- Lets a fitter turn a chain tension screw with a 24 mm spanner, and slips before the chain is overloaded.
- Datum: the outer end of the screw's journal, measured toward the thread.
- Journal: 15.95 mm in diameter from 0 to 20.2 mm, where an 18 mm shoulder begins.
- Tolerance ring, bought, in a groove of the journal from 6 to 16 mm. It needs a 16 mm bore round it and slips at 14 N m.
- Snap ring DIN 7993 for a 16 mm bore, wire 1.6 mm, in a journal groove centred at 3 mm. It must keep the part on the screw.
- The part slips round the journal now and then, under spanner load.
- Mud and rain. 400 a year.

The torque must pass through the tolerance ring alone, so this is a cap with a smooth bore and no key or pin. I turn it from C45 and mill the 24 mm hexagon, which is 15 mm long. Then it is zinc plated against mud and rain.

The bore is 16 mm, blind and 20 mm deep. Its floor, 4 mm thick, rests on the journal's end, and the mouth stays 0.2 mm off the screw's shoulder, so nothing clamps and adds friction. A groove 17.6 mm in diameter and 1.8 mm wide, centred 3 mm from the floor, takes the snap ring. Between that groove and the hexagon's flats 3.2 mm of steel remain.

The mouth opens to 17.4 mm over 1.5 mm, to squeeze both rings in as the head is pushed on. Behind the hexagon come a 41 mm flange with rounded edges and a short 20 mm boss.

CAD program (build123d, mm):

```python
"""Screw head. It turns the screw by friction alone, so that no spanner can overload the chain.
The journal's outer end, from which the brief measures, is at z = -81; z grows toward the thread."""

import math
from build123d import *

EDGE = 0.5
TENSION_HEAD = -85
TENSION_FLANGE = -64
TENSION_HEX, HEX_L, HEAD_NECK_D, TENSION_FLANGE_D, TENSION_FLANGE_T, FLANGE_ROUND, HEAD_BOSS = 24, 15, 23, 41, 4.5, 2, (20, 3, 2.5)  # boss: diameter, length, blend
JOURNAL_D, JOURNAL_END, JOURNAL_LEAD = 16, -81, (17.4, 1.5)
SNAP_WIRE = 1.6
SNAP_AT = -78


def stepped(start, outside, inside=(), edge=EDGE, blends=()):
    """Half section of a turned piece. Each step is (diameter, end) or, for a cone, (diameter, end, diameter there).
    Each blend (diameter, station, radius) rounds a corner; the other outer corners are chamfered."""
    def trace(steps):
        points, z = [], start
        for d, end, *cone in steps:
            points += [Vector(d / 2, z), Vector((cone or [d])[0] / 2, end)]
            z = end
        return points

    ring = trace(outside) + trace(inside or [(0, outside[-1][1])])[::-1]
    ring = [p for k, p in enumerate(ring) if (p - ring[k - 1]).length > 1e-6]
    corners, radii = [], [(Vector(d / 2, z), r) for d, z, r in blends]
    for k, p in enumerate(ring):
        before, after = p - ring[k - 1], ring[(k + 1) % len(ring)] - p
        square = before.normalized().cross(after.normalized()).Z > 0.999 and all(p != corner for corner, _ in radii)
        if edge and square and p.X > 0 and min(before.length, after.length) > 1.9 * edge:
            corners += [p - before.normalized() * edge, p + after.normalized() * edge]
        else:
            corners.append(p)
    corners = [p for k, p in enumerate(corners) if (p - corners[k - 1]).length > 1e-6]
    with BuildSketch(Plane.XZ) as section:
        Polygon(*[(p.X, p.Y) for p in corners], align=None)
        for corner, r in radii:
            fillet(section.vertices().sort_by_distance(corner)[0], r)
    return section.sketch


def holes(places, d, start, end, plane=Plane.XY):
    """Plain round holes between two heights above a plane, as solids to subtract."""
    return [plane * Pos(x, y, min(start, end)) * Solid.make_cylinder(d / 2, abs(end - start)) for x, y in places]


def off_hexagon(across, z):
    """What is milled off round a hexagon."""
    with BuildSketch(Plane.XY.offset(z)) as shape:
        Circle(across)
        RegularPolygon(across / 2, 6, major_radius=False, mode=Mode.SUBTRACT)
    return shape.sketch


HEX_END, HEAD_END = TENSION_HEAD + HEX_L, TENSION_FLANGE + HEAD_BOSS[1]
SNAP_GROOVE = (SNAP_AT - SNAP_WIRE / 2 - 0.1, SNAP_WIRE + 0.2)


def screw_head_section():
    crest, under = TENSION_HEX / math.cos(math.pi / 6) + 0.3, TENSION_FLANGE - TENSION_FLANGE_T
    boss, _, blend = HEAD_BOSS
    return stepped(TENSION_HEAD, [(TENSION_HEX - 1, TENSION_HEAD + 1.5, crest), (crest, HEX_END), (HEAD_NECK_D, under), (TENSION_FLANGE_D, TENSION_FLANGE), (boss, HEAD_END)],
                   [(0, JOURNAL_END), (JOURNAL_D, HEAD_END - JOURNAL_LEAD[1]), (JOURNAL_D, HEAD_END, JOURNAL_LEAD[0])], edge=0,
                   blends=[(TENSION_FLANGE_D, under, FLANGE_ROUND), (TENSION_FLANGE_D, TENSION_FLANGE, FLANGE_ROUND), (boss, TENSION_FLANGE, blend)])


with BuildPart() as head:
    revolve(screw_head_section(), Axis.Z)
    extrude(off_hexagon(TENSION_HEX, TENSION_HEAD), HEX_L, mode=Mode.SUBTRACT)
    add(holes([(0, 0)], JOURNAL_D + SNAP_WIRE, SNAP_GROOVE[0], sum(SNAP_GROOVE)), mode=Mode.SUBTRACT)

result = head.part
```
